Flow that curls round the free ends of a test cylinder spoils the measurement, so each end of this 100 mm cylinder needs a barrier in the flow; that makes two a year. It sits on a round step, 94 mm in diameter and 6.5 mm long, between two 100 mm flanges, and is bedded there in sealant. The cylinder heaves at up to 0.6 m/s in water flowing at 1 m/s, both edge on to the barrier. From the cylinder's axis at its lowest point the channel's floor is 272 mm away. Every gram added counts against the springs that carry the cylinder.

A flat disc edge on to the flow blocks the ends and adds little drag. It is 250 mm across, two and a half cylinder diameters, which leaves 147 mm to the floor at the lowest point.

Acrylic is hardly denser than water: the disc's 0.25 litre weighs 0.30 kg in air but only about 0.05 kg submerged. It doesn't corrode, and it lets a camera look along the cylinder. It is brittle round screws, so it has none. The 94.3 mm hole slips over the step, and the 6 mm thickness leaves 0.5 mm between the flanges for sealant. The sheet must be extruded, which keeps within 0.3 mm of its thickness: cast sheet can be 1 mm over, and the flanges would then close on the acrylic before they reach the step's end.

Laser cutting from sheet gives both circles in one set-up and needs no tool.

The part in FreeCAD (millimetres):

```python
"""End plate."""

import FreeCAD as App
import Part
from FreeCAD import Vector

COLLAR_STEP_D = 94
PLATE_D, PLATE_THICK, PLATE_HOLE = 250, 6, COLLAR_STEP_D + 0.3  # bedded in sealant between collar and cap; no screw bears on it


def disc(d, z0, z1):
    return Part.makeCylinder(d / 2, z1 - z0, Vector(0, 0, z0))


outer = PLATE_D
inner = PLATE_HOLE
high = PLATE_THICK

result = disc(outer, 0, high).cut(disc(inner, -1, high + 1))
Part.show(result)
```
